Design the cover of a small sumo robot: it takes blows from the front, shields three sensors and carries the controller. Datum: x from the middle, y back from its front face, z up from the robot's floor; mm.

- Rests on three posts at z 22 with M3 studs: (±44, 5.8), (0, 71)
- Two controller posts stand on top, M3 screws from below: (±40, 10.5)
- Front sensor: 31 wide, 14 high, face at y 2.5; its filter is 18.5 wide, z 0.5 to 13.5
- Side sensors: faces at x ±47, y 10 to 41, same height
- Tyres: 30 diameter, x ±26.5 to ±46.5, axle y 58.5, z 8.5; they come off sideways with the cover on
- Leads and a plug rise within x ±16, y 36 to 62
- Foam pads press up at (±27, 27.5), 5 x 14
- Blocks back the front's foot at y 1.5, x ±16 to ±41
- Loads rearward: 105 N at z 17; 400 N at x 31.5, z 2
- Width under 100; 200 a year

Blows from the front and a yearly run of 200 suit folded sheet: 304 stainless, 1.5 mm, laser-cut, with three bends for the front wall and two cheeks.

The wall's rear face lies at y 1.5, against the backing blocks, so the 400 N at its foot passes straight into them and does not fold the wall. The front window is 32 mm wide, reaches up to z 13.5 and is open at the bottom, which clears the filter. The side windows are open to the rear. The cheeks end at y 42, 1.5 mm before the tyres, so a wheel slides off.

The deck is full width to y 50, then a tongue 51 mm wide runs between the tyres to the rear post. A stepped opening, 48.5 then 33 mm wide, passes the leads and leaves metal over the pads. The front stud holes end 0.4 mm from the bends, so they are drilled after folding. The cuts also include two pairs of crescents and four spare holes.

The part in FreeCAD (millimetres):

```python
"""Shell."""

import math

import FreeCAD as App
import Part
from FreeCAD import Vector

SHEET = 1.5
BEND_R = 1.5  # inside
BEND_OUT = BEND_R + SHEET
CORNER_R = 1
M3_CLEAR = 3.4
TAIL_W = 51  # of the deck's tongue
TONGUE_END = 76.5
POST_H = 22
POST_X, POST_Y = 44, 5.8
REAR_POST_Y = 71
POSTS = [(-POST_X, POST_Y), (POST_X, POST_Y), (0, REAR_POST_Y)]
BOARD_POST_X, BOARD_POST_Y = 40, 10.5
BOARD_POSTS = [(-BOARD_POST_X, BOARD_POST_Y), (BOARD_POST_X, BOARD_POST_Y)]
SHELL_W = 98
DECK_Z = POST_H + SHEET
DECK_BACK = 50
FOLD_X = SHELL_W / 2 - BEND_OUT  # where the cheeks' bends leave the deck
FOLD_Z = DECK_Z - BEND_OUT  # where wall and cheeks run straight
WALL_W = 94
WALL_GAP = 0.5
CHEEK_GAP = 1.5
CHEEK_BACK = 42  # short of the tyre, so that a wheel slides off with the shell in place
RELIEF_W = 1.2
CHEEK_CURL = 35  # so much of a cheek's bend runs on to the front, beside the wall's
WINDOW_W, WINDOW_TOP = 32, 13.5
CRESCENT_D, CRESCENT_X, CRESCENT_Z = 10, 31.5, 10.5
HATCH_W, HATCH_FRONT, HATCH_BACK = 48.5, 11, 44
CABLE_WAY_W, CABLE_WAY_BACK = 33, 63
HATCH_R = 1.5
STUD_HOLE = 3.2
SPARE_HOLES = [(-40.5, 24), (40.5, 24), (30.3, 13), (30.3, 46.5)]
SIDE_SENSOR_Y = 25.5
X, Y, Z = Vector(1, 0, 0), Vector(0, 1, 0), Vector(0, 0, 1)


def bend_section(centre, right, up, start, angle):
    """The sheet's section through a bend about centre."""
    def at(radius, degrees):
        a = math.radians(degrees)
        return centre + right * (radius * math.cos(a)) + up * (radius * math.sin(a))

    middle, end = start + angle / 2, start + angle
    inside = Part.Arc(at(BEND_R, start), at(BEND_R, middle), at(BEND_R, end)).toShape()
    outside = Part.Arc(at(BEND_OUT, start), at(BEND_OUT, middle), at(BEND_OUT, end)).toShape()
    return Part.Face(Part.Wire([
        inside,
        Part.makeLine(at(BEND_R, end), at(BEND_OUT, end)),
        outside,
        Part.makeLine(at(BEND_OUT, start), at(BEND_R, start)),
    ]))


def make_deck():
    """The deck between its bends, with the tongue, the hatch and the holes that lie clear of the bends."""
    hatch = Part.makeBox(HATCH_W, HATCH_BACK - HATCH_FRONT, SHEET, Vector(-HATCH_W / 2, HATCH_FRONT, POST_H))
    hatch = hatch.fuse(Part.makeBox(CABLE_WAY_W, CABLE_WAY_BACK - HATCH_FRONT, SHEET,
                                    Vector(-CABLE_WAY_W / 2, HATCH_FRONT, POST_H))).removeSplitter()
    hatch = hatch.makeFillet(HATCH_R, [e for e in hatch.Edges if e.BoundBox.ZLength > SHEET / 2])

    relief_end = BEND_OUT + RELIEF_W
    outline = [Vector(x, y, POST_H) for x, y in [
        (FOLD_X, relief_end),
        (FOLD_X, DECK_BACK),
        (TAIL_W / 2, DECK_BACK),
        (TAIL_W / 2, TONGUE_END),
        (-TAIL_W / 2, TONGUE_END),
        (-TAIL_W / 2, DECK_BACK),
        (-FOLD_X, DECK_BACK),
        (-FOLD_X, relief_end),
    ]]
    front_left, front_right = Vector(-FOLD_X, BEND_OUT, POST_H), Vector(FOLD_X, BEND_OUT, POST_H)
    # ends of the corner reliefs
    relief_right = Part.Arc(front_right,
                            Vector(FOLD_X - RELIEF_W / 2, BEND_OUT + RELIEF_W / 2, POST_H),
                            outline[0]).toShape()
    relief_left = Part.Arc(outline[-1],
                           Vector(-FOLD_X + RELIEF_W / 2, BEND_OUT + RELIEF_W / 2, POST_H),
                           front_left).toShape()
    sides = [Part.makeLine(a, b) for a, b in zip(outline, outline[1:])]
    plan = Part.Wire([Part.makeLine(front_left, front_right), relief_right] + sides + [relief_left])
    deck = Part.Face(plan).extrude(Z * SHEET)
    deck = deck.makeFillet(CORNER_R, [e for e in deck.Edges
                                      if e.BoundBox.ZLength > SHEET / 2 and e.CenterOfMass.y > relief_end + 1])
    deck = deck.cut(hatch)
    for x, y in BOARD_POSTS + POSTS[-1:] + SPARE_HOLES:
        deck = deck.cut(Part.makeCylinder(M3_CLEAR / 2, SHEET, Vector(x, y, POST_H)))
    return deck


def make_wall():
    """The front wall below its bend."""
    wall = Part.makeBox(WALL_W, SHEET, FOLD_Z - WALL_GAP, Vector(-WALL_W / 2, 0, WALL_GAP))
    wall = wall.cut(Part.makeBox(WINDOW_W, SHEET, WINDOW_TOP, Vector(-WINDOW_W / 2, 0, 0)))
    tip_z = CRESCENT_D * math.sqrt(3) / 4
    for x in (-CRESCENT_X, CRESCENT_X):
        for s in (-1, 1):
            top = Vector(x + s * CRESCENT_D / 4, 0, CRESCENT_Z + tip_z)
            bottom = Vector(x + s * CRESCENT_D / 4, 0, CRESCENT_Z - tip_z)
            outer = Part.Arc(top, Vector(x + s * CRESCENT_D, 0, CRESCENT_Z), bottom).toShape()
            # the disc between the crescents
            inner = Part.Arc(bottom, Vector(x + s * CRESCENT_D / 2, 0, CRESCENT_Z), top).toShape()
            wall = wall.cut(Part.Face(Part.Wire([outer, inner])).extrude(Y * SHEET))
    return wall


def make_cheek():
    """The right cheek below its bend."""
    inside_x = SHELL_W / 2 - SHEET
    cheek = Part.makeBox(SHEET, CHEEK_BACK, FOLD_Z - CHEEK_GAP, Vector(inside_x, 0, CHEEK_GAP))
    cheek = cheek.cut(Part.makeBox(SHEET, CHEEK_BACK, WINDOW_TOP,
                                   Vector(inside_x, SIDE_SENSOR_Y - WINDOW_W / 2, 0)))  # side sensor's window, open to the rear
    return cheek.makeFillet(CORNER_R, [e for e in cheek.Edges
                                       if e.BoundBox.XLength > SHEET / 2 and e.CenterOfMass.z < FOLD_Z - 1])


deck, wall, cheek = make_deck(), make_wall(), make_cheek()
wall_bend = bend_section(Vector(-WALL_W / 2, BEND_OUT, FOLD_Z), Y, Z, 90, 90).extrude(X * WALL_W)
cheek_bend = bend_section(Vector(FOLD_X, BEND_OUT + RELIEF_W, FOLD_Z), X, Z, 0, 90).extrude(
    Y * (CHEEK_BACK - BEND_OUT - RELIEF_W))
cheek_curl = bend_section(Vector(FOLD_X, 0, FOLD_Z), X, Z, 0, CHEEK_CURL).extrude(Y * (BEND_OUT + RELIEF_W))

side = cheek.multiFuse([cheek_bend, cheek_curl]).removeSplitter()
other_side = side.mirror(Vector(0, 0, 0), X)
shell = deck.multiFuse([side, other_side, wall_bend, wall]).removeSplitter()
for x, y in POSTS[:2]:
    shell = shell.cut(Part.makeCylinder(STUD_HOLE / 2, SHEET, Vector(x, y, POST_H)))

result = shell
Part.show(result)
```
